On each side of a pool robot a frame spaces the outer side plate from the body, across the drive track. Heights are from the floor, x from mid-length, depths inward from the side plate's face. The body's wall lies at depth 40; its screw bosses, Ø8.5 at the tip, reach to depth 20.5 at x ±49.5, height 30. A Ø5.2 locating hole is at x 0, height 44.5. Two adjusters with Ø12.6 spigots stand at x ±59, height 98.3, shouldered at depth 2.5, and push sideways with up to 130 N each. Inside the track's loop, heights 22 to 61 are free. Ø72 roller flanges turn at x ±150, height 50, through the frame's plane. Drain flaps at x ±6.5 to ±41.5, heights 28 to 64, must pour outward. The side plate covers heights 20.5 to 133, but for an arch between x ±40, up to height 45. Outdoor storage, chlorinated water, 4,000 a year.

The adjusters' shoulders leave 2.5 mm, and that is the plate's thickness. ASA stands sun and pool water and moulds the plate and its spacers in one shot; separate turned spacers would be two more pieces to line up inside the track.

Two hollow posts, Ø13 at the tip, slip over the body's bosses and bear on the wall, so the side plate's screws clamp through them. At height 30 they clear the cogs of the lower run by about 1.7 mm. A thinner peg with a Ø5 nose enters the locating hole. Two 12.9 holes let the adjusters' spigots turn and steady them.

The plate is cut back to a 37.5 radius round each roller, 1.5 clear of its flange. An arch up to height 55 opens the way for the drain water, and a narrow tongue down its middle carries the peg.

The model, in build123d:

```python
"""Side frame. Its posts slip over the body's lower bosses and space the side plate; the adjusters' spigots turn in its two holes.

X runs along the robot, Y is the height from the floor, and Z points outboard from the robot's middle. The side plate's face lies at Z 244.5, so a depth is 244.5 - Z."""

from math import acos, atan2, cos, hypot, pi, radians, sin, tan
from build123d import *

draft, deep_draft = 0.6, 1
slope, wall_slope = tan(radians(draft)), tan(radians(deep_draft))
axle_x = 150
axle_z = 50
tension_x = 59
wheel_z = 98.3
frame_from = 242
plate_from = 244.5
plate_end_r = 27
hub_relief_r = 37.5
post_x, post_z, post_d, post_corner_r = 49.5, 30, 13, 9.5
dowel_z, dowel_d, arch_z = 44.5, 7, 45
post_bore = 9.1
posts, tensioners = ([(way * x, z) for way in (1, -1)] for x, z in ((post_x, post_z), (tension_x, wheel_z)))
body_z = 20
body_y = 204
seam_z = 140
hood_top = 265
head_y = 180
ADD, CUT, KEEP = Mode.ADD, Mode.SUBTRACT, Mode.INTERSECT


def end_y(z):
    """The outside of the body's end wall at height z."""
    return body_y + wall_slope * (z - body_z)


def mirrored(half):
    """A right half, listed upward, and its mirror image."""
    return [*half, *((-p[0], *p[1:]) for p in reversed(half) if p[0])]


def outline(corners, plane=Plane.XY):
    """A face through corners (x, y) or (x, y, radius)."""
    points, ends = [Vector(*c[:2]) for c in corners], []
    for k, (corner, p) in enumerate(zip(corners, points)):
        if len(corner) == 2:
            ends.append((p, None, p))
            continue
        a, b = (points[k - 1] - p).normalized(), (points[(k + 1) % len(points)] - p).normalized()
        half, r = acos(a.dot(b)) / 2, corner[2]
        ends.append((p + a * (r / tan(half)), p + (a + b).normalized() * (r / sin(half) - r), p + b * (r / tan(half))))
    edges = []
    for (start, middle, end), following in zip(ends, ends[1:] + ends[:1]):
        if middle is not None:
            edges.append(Edge.make_three_point_arc(start, middle, end))
        if (following[0] - end).length > 1e-6:
            edges.append(Edge.make_line(end, following[0]))
    return plane * Face(Wire(edges))


def band(circles, grow=0):
    """The lines and arcs of a band drawn anticlockwise round circles (x, y, r); it leaves those of negative r outside."""
    pairs = list(zip(circles, circles[1:] + circles[:1]))
    normals = [atan2(b[1] - a[1], b[0] - a[0]) - acos((a[2] - b[2]) / hypot(b[0] - a[0], b[1] - a[1])) for a, b in pairs]
    on = lambda c, t: Vector(c[0] + (c[2] + grow) * cos(t), c[1] + (c[2] + grow) * sin(t))
    edges = []
    for k, (a, b) in enumerate(pairs):
        sweep = (normals[k] - normals[k - 1]) % (2 * pi) - (2 * pi if a[2] < 0 else 0)
        edges.append(Edge.make_three_point_arc(on(a, normals[k - 1]), on(a, normals[k - 1] + sweep / 2), on(a, normals[k])))
        edges.append(Edge.make_line(on(a, normals[k]), on(b, normals[k])))
    return edges


def wrap(circles, grow=0):
    return Face(Wire(band(circles, grow)))


def slab(x, y, r=0, centre=(0, 0)):
    """A rectangle that reaches x and y each way from its centre, with corner radius r."""
    return outline([(centre[0] + a * x, centre[1] + b * y, r)[: 3 if r else 2] for a, b in ((1, -1), (1, 1), (-1, 1), (-1, -1))])


def turn(profile, mode=ADD):
    """Revolves a profile of (radius, z) about Z, at each current location."""
    add(Solid.revolve(outline(profile, Plane.XZ), 360, Axis.Z), mode=mode)


def peg(d, z0, z1, mode=ADD):
    """A drafted boss or cored hole that is d across at z1 and wider at z0."""
    turn([(0, z0), (d / 2 + slope * abs(z1 - z0), z0), (d / 2, z1), (0, z1)], mode)


def rod(d, z0, z1, mode=ADD):
    add(Solid.make_cylinder(d / 2, abs(z1 - z0), Plane.XY.offset(min(z0, z1))), mode=mode)


def bore(d, z0, z1):
    rod(d, z0, z1, CUT)


def across_x(section, reach, mode=ADD):
    """Extrudes a section of (y, z) by reach each way along X."""
    extrude(outline(section, Plane.YZ), reach, both=True, mode=mode)


eccentric_spigot_d = 12.7
plate_circles = mirrored([(23.5, arch_z - 16, -16), (post_x, post_z, post_corner_r), (axle_x, axle_z, plate_end_r), (160, 134, -52), (54, 89, 44)])

with BuildPart() as frame:
    with BuildSketch(Plane.XY.offset(frame_from)):
        add(wrap(plate_circles))
        with Locations((axle_x, axle_z), (-axle_x, axle_z)):
            Circle(hub_relief_r, mode=CUT)
        add(slab(axle_x - 28, hood_top), mode=KEEP)
        add(outline([(-40, body_z), (40, body_z), (40, arch_z + 10, 12), (5, arch_z + 10, 2), (4.5, dowel_z - 4.5, 4.4), (-4.5, dowel_z - 4.5, 4.4), (-5, arch_z + 10, 2), (-40, arch_z + 10, 12)]), mode=CUT)
        add(outline([(-4.5, dowel_z - 4.5, 4.4), (4.5, dowel_z - 4.5, 4.4), (4.7, dowel_z), (-4.7, dowel_z)]))
    extrude(amount=plate_from - frame_from)
    with Locations(*posts):
        tip, r = end_y(post_z), post_bore / 2
        peg(post_d, frame_from, tip - 1)
        turn([(0, tip - 1), (r + 1.2, tip - 1), (r, tip + 0.6), (r + slope * (plate_from - tip), plate_from), (0, plate_from)], CUT)
    with Locations(*tensioners):
        bore(eccentric_spigot_d + 0.2, frame_from, plate_from)
    with Locations((0, dowel_z)):
        peg(dowel_d - 0.4, frame_from, body_y - 1)
    across_x([(0, end_y(0)), (seam_z, end_y(seam_z)), (seam_z, head_y), (0, head_y)], axle_x, CUT)
    with Locations((0, dowel_z)):
        turn([(0, body_y + 1), (2.5, body_y + 1), (2.5, body_y - 2), (2, body_y - 2.5), (0, body_y - 2.5)])
        peg(3.2, plate_from, body_y + 2, CUT)

result = frame.part
```
